- Keeps dust out of a robot's sheet-steel connector box, at the removable lid on each end.
- It lies on a flat steel frame, 2 mm below the rim on which the lid seats. Datum: centre of the frame's opening, x away from the robot.
- Frame opening: 70 (x) × 80 (y), corners R3.
- Frame outline: x ±39.3, y ±52.8, corners R2. A tongue runs out to x = −41.5 over y ±44.8, between the box's two lips.
- Four M4 lid screws at (±33.5, ±47).
- Indoors, in cardboard dust. The lid comes off for service and must close again on the same seal.
- 400 a year.

The lid stops on the rim, so the gap is always 2 mm however hard the screws are pulled. I fill it with 3 mm closed-cell sponge, squeezed by a third. That takes up waves in sheet steel with little force from four M4 screws.

The outline and opening copy the frame, tongue included, so the ring has no break between the lips. Its narrowest band is 4.3 mm, on the side away from the robot. The screws pass through the wide bands in 4.5 mm holes, which leave 4.75 mm of sponge toward the opening.

One face is self-adhesive, and the gasket stays on the frame when the lid comes off. A flat shape with one thickness is die-cut from sheet in a single stroke.

The part in CadQuery (millimetres):

```python
"""Lid gasket. The centre of the frame's opening is at x = 45.5, y = 0; z = 0 lies on the frame."""

import cadquery as cq

CLEAR = {3: 3.4, 4: 4.5, 5: 5.5, 6: 6.6, 8: 9, 10: 11, 12: 13.5}
BOX_D = 87
BOX_H = 110
SHEET = 2
BOX_GAP = 4
BOX_LIP = 10
BOX_MID = (BOX_GAP + BOX_D) / 2
FRAME_PLAY = 0.2
FRAME_WINDOW = (70, 80, 3)
LID_GASKET = 3
LID_SCREWS = [(BOX_MID + x, y) for x in (-33.5, 33.5) for y in (-47, 47)]


def rectangle(width, height, radius, thickness):
    """A plate with rounded corners, centred on the frame's opening."""
    return (
        cq.Workplane("XY", origin=(BOX_MID, 0, 0))
        .rect(width, height)
        .extrude(thickness)
        .edges("|Z")
        .fillet(radius)
    )


FRAME_INSET = SHEET + FRAME_PLAY
FRAME_SHAPE = (BOX_D - BOX_GAP - 2 * FRAME_INSET, BOX_H - 2 * FRAME_INSET, SHEET)
FRAME_TONGUE = BOX_H / 2 - BOX_LIP - FRAME_PLAY
thickness = LID_GASKET
hole_d = CLEAR[4]

tongue = cq.Workplane("XY", origin=(BOX_GAP, 0, 0)).box(
    BOX_MID, 2 * FRAME_TONGUE, thickness, centered=(False, True, False)
)

plate = (
    rectangle(*FRAME_SHAPE, thickness)
    .union(tongue)
    .cut(rectangle(*FRAME_WINDOW, thickness))
)

result = (
    plate.faces(">Z")
    .workplane(origin=(0, 0, thickness))
    .pushPoints(LID_SCREWS)
    .hole(hole_d)
)
```
